- Right half of the cradle in which a drone's camera tilts.
- Datum: tilt axis; x from the drone's centreline to the right, y aft, z up.
- Camera: barrel of radius 10.3 about the axis, ending at x = 11.5. Its snout reaches 14.8 ahead of the axis and tilts from there to straight down. Its hollow trunnion, 6.4 across, reaches to x = 14.8. Thin leads come out of it and must get to the centreline behind the camera.
- Left half: meets this one at x = 0, with pilot holes, 5 deep, for 1.4 mm screws at (y 14, z -4.2) and (y 13.8, z 8.6).
- Two soft dampers above: necks 2.8 across and 1.24 long, from z = 11.9, at x = 11, y = 7 and 20.5. They are pulled through.
- Cap outside, on the axis: spigot 3 across, 0.4 long.
- Load: camera and cradle weigh 13 g; a hard landing makes that 0.4 N. The tilt drive gives up to 15 mN m.
- 60,000 a year.

With so little load, the leads and the dampers shape this piece. It is moulded in ABS with 1.2 mm walls and needs one slide.

A hollow cheek stands beside the camera, from x = 11.8 to 18.5, with 0.3 to the barrel. Inside it a boss with a 6.52 bore carries 2.9 mm of the trunnion. The boss is open aft by 3.4, so the leads turn there into the hollow cross beam and leave through a notch at the centreline. They are twisted on the axis, where tilting moves them least.

The beam begins at y = 10.7, clear of the barrel by 0.4. Both screw heads seat 4 mm from the joint, so that 8 mm screws get 4 mm of thread in the other half.

On top a 1.3 mm shelf has two closed holes of 2.85. A damper can't slip out sideways as it could from an open slot. A shallow dimple outside centres the cap.

CAD program (CadQuery, mm):

```python
"""Right cradle, about the tilt axis. Here x runs to the drone's left, so this half lies at negative x.

DAMPERS and SHELF_Z are given from the drone's own origin, from which the tilt axis lies at TILT_Y, TILT_Z.
"""

import math
import cadquery as cq

WALL = 1.2
DRAFT = 1.0
LEAST_DRAFT = 0.6
SCREW_14 = dict(clear=1.6, well=3.1)
TILT_Y, TILT_Z = -84, 26.6
CHEEK_IN = 11.8
CHEEK_OUT = 18.5
CHEEK = [(-9.2, -9.2, 9.1), (4, -9.2, 6), (9, -6, 0), (12, -6, 0), (12, -8, 0), (16.7, -8, 1), (16.7, 5, 1), (10.5, 5.5, 2), (4, 9.2, 8), (-9.2, 9.2, 9.1)]
DAMPERS, DAMPER_NECK, SHELF_Z, SHELF_T = [(11, -77), (11, -63.5)], 2.8, 38.5, 1.3
CAP_SPIGOT = 0.4
TRUNNION_D = 6.4
BEAM_Y, CRADLE_SCREWS, CRADLE_GRIP = 10.7, [(14, -4.2), (13.8, 8.6)], 4


def oblong(x0, x1, y0, y1, r=0):
    return [(x0, y0, r), (x1, y0, r), (x1, y1, r), (x0, y1, r)]


def lean(height, angle=DRAFT):
    """What a drafted wall gives over its height."""
    return abs(height) * math.tan(math.radians(angle))


def outline(corners, z=0, inset=0):
    """The closed line through corners (x, y, radius), anticlockwise, at height z and drawn in by inset."""
    points, arcs = [cq.Vector(x, y, 0) for x, y, _ in corners], []
    for k, (*_, r) in enumerate(corners):
        a, b = (points[k] - points[k - 1]).normalized(), (points[(k + 1) % len(points)] - points[k]).normalized()
        turn = math.atan2(a.cross(b).z, a.dot(b))
        tip = points[k] + cq.Vector(0, 0, 1).cross(a + b) * (inset / (1 + a.dot(b)))
        r = r and max(r - math.copysign(1, turn) * inset, 0.3)
        run = r * math.tan(abs(turn) / 2)
        arcs.append((tip - a * run, tip + (b - a).normalized() * (r / math.cos(turn / 2) - r), tip + b * run) if r else (tip,))
    line = cq.Workplane("YZ", origin=(z, 0, 0)).moveTo(arcs[-1][-1].x, arcs[-1][-1].y)
    for arc in arcs:
        line = line.lineTo(arc[0].x, arc[0].y)
        if len(arc) > 1:
            line = line.threePointArc(arc[1], arc[2])
    return line.close().val()


def stack(corners, *levels):
    """A solid of that outline through levels (height, inset): drafted walls, steps and bevels."""
    return cq.Workplane(obj=cq.Solid.makeLoft([outline(corners, z, inset) for z, inset in levels], True))


def block(corners, z0, z1, draft):
    """A prism that has that outline at z0 and narrows toward z1."""
    return stack(corners, (z0, 0), (z1, lean(z1 - z0, draft)))


def turned(y, z, *steps):
    """A round solid about an axis along x through steps (diameter, height)."""
    profile = [(steps[0][1], 0), *((h, d / 2) for d, h in steps), (steps[-1][1], 0)]
    return cq.Workplane("XY", origin=(0, y, z)).polyline(profile).close().revolve(360, (0, 0, 0), (1, 0, 0))


def peg(y, z, d, root, tip, draft=LEAST_DRAFT):
    """A boss or core pin, d across at its tip and drafted toward its root."""
    return turned(y, z, (d + 2 * lean(tip - root, draft), root), (d, tip))


def screw_well(y, z, mouth, seat, through, screw):
    """A well for a screw's head, from its mouth to its seat, and the clearance hole beyond."""
    return turned(y, z, (screw["well"] + 2 * lean(seat - mouth, LEAST_DRAFT), mouth), (screw["well"], seat), (screw["clear"], seat), (screw["clear"], through))


def cheek_body(wall=0):
    """The left cheek of the cradle, or with wall its inside."""
    if wall:
        return stack(CHEEK, (-1, wall - 0.1), (CHEEK_OUT - wall, wall + 0.5))
    return stack(CHEEK, (0, -0.15), (15.3, 0.05), (15.7, 0.35), (CHEEK_OUT - 0.3, 0.45), (CHEEK_OUT, 0.75))


def camera_room():
    """What the cradle leaves free for the camera, between the cheeks and before the cross beam."""
    return stack(oblong(-20, BEAM_Y, -20, 20), (-1, -lean(13, LEAST_DRAFT)), (CHEEK_IN, 0))


def cradle_room():
    """The inside of cheek and beam; the wall between them has a slot for the leads."""
    room = cheek_body(WALL)
    for z0, z1 in ((-12, -0.7), (2.6, 12)):
        room = room.cut(block(oblong(BEAM_Y - 0.4, BEAM_Y + WALL + 0.1, z0, z1), CHEEK_OUT, -2, LEAST_DRAFT))
    return room


def cable_notch():
    return cq.Workplane("XY").box(2.8, 4, 3.8, centered=False).translate((-1, 15, -0.6))


def cradle_half():
    """Cheek, half of the cross beam and the shelf that hangs on the dampers, drawn on the left."""
    shelf_z, (y, z) = SHELF_Z - TILT_Z, CRADLE_SCREWS[1]
    return (
        cheek_body()
        .cut(camera_room())
        .cut(cradle_room())
        .cut(cable_notch())
        .union(block(oblong(y - 2.6, y + 2.6, 4.6, shelf_z + 0.5), 0, CRADLE_GRIP, DRAFT))
        .union(stack(oblong(DAMPERS[0][1] - TILT_Y - 3, DAMPERS[1][1] - TILT_Y + 3, shelf_z, shelf_z + SHELF_T), (0, -0.08), (DAMPERS[0][0] + 3.3, 0.08)))
        .cut(damper_holes())
    )


def damper_holes(top=SHELF_Z + SHELF_T + 1):
    return (
        cq.Workplane("XY", origin=(0, 0, SHELF_Z - TILT_Z - 0.2))
        .pushPoints([(x, y - TILT_Y) for x, y in DAMPERS])
        .circle((DAMPER_NECK + 0.05) / 2)
        .extrude(top - SHELF_Z + 0.2)
    )


screw_boss = block(oblong(BEAM_Y + 0.9, 16, -7.3, CRADLE_SCREWS[0][1] + 2.6), 0, CHEEK_OUT - 0.6, -LEAST_DRAFT).intersect(cheek_body(WALL / 2))

cradle = (
    cradle_half()
    .union(peg(0, 0, TRUNNION_D + 2.4, CHEEK_OUT - 0.5, CHEEK_IN + 0.1))  # the trunnion's bearing, open aft for the leads
    .cut(peg(0, 0, TRUNNION_D + 0.12, CHEEK_IN, CHEEK_OUT - WALL))
    .cut(block(oblong(0, 6, -1.7, 1.7), CHEEK_IN, CHEEK_OUT - WALL, LEAST_DRAFT))
    .union(screw_boss)
    .cut(peg(0, 0, SCREW_14["well"], CHEEK_OUT + 1, CHEEK_OUT - CAP_SPIGOT - 0.05))  # locates the cap
    .cut(screw_well(*CRADLE_SCREWS[0], CHEEK_OUT + 1, CRADLE_GRIP, -1, SCREW_14))
    .cut(peg(*CRADLE_SCREWS[1], SCREW_14["clear"], -1, CRADLE_GRIP + 1, 0))
)

result = cradle.mirror("YZ")
```
